- Job: protect a small battery board on the outside of a robot's connector plate. The cell is changed while the controller is live, so the cover must insulate and come off quickly.
- Datum: the midpoint between two M4 threads in the plate, at (0, ±45) mm; heights are from the plate.
- Board: 84 × 56 mm, centred at (0, 6). Its lead arches up to 37 mm high and enters the plate through a 10 mm grommet at (28, −28), which must be covered too.
- Neighbours: a socket flange starts 56 mm to the right, the plate ends 63 mm to the left, screw heads start 55 mm above, and an air fitting 69 mm below.
- Load: knocks from hands and plugs. Indoors, carton dust.
- Needed: 100 a year.

A hundred covers a year won't pay for a mould, and the cover should not conduct, so I print it in PA12 nylon powder.

It is a box of 94 × 78 × 41 mm with 2.5 mm walls. Inside, 89 × 73 mm clears the board by 2.5 mm at both ends and along its upper edge, and leaves room below it for the grommet. The inner height of 38.5 mm clears the arching lead by 1.5 mm.

Two round ears, 4 mm thick, carry the M4 screws. They stand on the long sides, where there is room; at the ends one would run into the socket's flange. Two screws are quick to undo. The upper edges are rounded by 2.5 mm.

CAD program (build123d, mm):

```python
"""Cell cover."""

import math
from build123d import *

CLEAR = {3: 3.4, 4: 4.5, 5: 5.5, 6: 6.6, 8: 9, 10: 11, 12: 13.5, 16: 17.5, 20: 22}
CELL_COVER_L = 94
CELL_COVER_W = 78
CELL_COVER_H = 41
CELL_COVER_WALL = 2.5
CELL_EAR_R = 6
CELL_EAR_T = 4


def polar(r, angle, centre=(0, 0)):
    return centre[0] + r * math.cos(math.radians(angle)), centre[1] + r * math.sin(math.radians(angle))


def ring(pattern, centre=(0, 0), turn=0):
    """The points of a bolt circle."""
    r, count, first = pattern
    return [polar(r, turn + first + 360 * k / count, centre) for k in range(count)]


CELL_EARS = (CELL_COVER_W / 2 + CELL_EAR_R, 2, 90)

# The backup cell lies outside the box of the 400 V contacts. It is changed behind two screws, with the controller on, so the encoders keep their count
with BuildPart() as cover:
    with BuildSketch():
        RectangleRounded(CELL_COVER_L, CELL_COVER_W, 2 * CELL_COVER_WALL)
    extrude(amount=CELL_COVER_H)
    fillet(cover.edges().group_by(Axis.Z)[-1], CELL_COVER_WALL)
    with BuildSketch():
        SlotCenterToCenter(2 * CELL_EARS[0], 2 * CELL_EAR_R, rotation=CELL_EARS[2])
        with Locations(*ring(CELL_EARS)):
            Circle(CLEAR[4] / 2, mode=Mode.SUBTRACT)
    extrude(amount=CELL_EAR_T)
    with BuildSketch():
        RectangleRounded(CELL_COVER_L - 2 * CELL_COVER_WALL, CELL_COVER_W - 2 * CELL_COVER_WALL, CELL_COVER_WALL)
    extrude(amount=CELL_COVER_H - CELL_COVER_WALL, mode=Mode.SUBTRACT)

result = cover.part
```
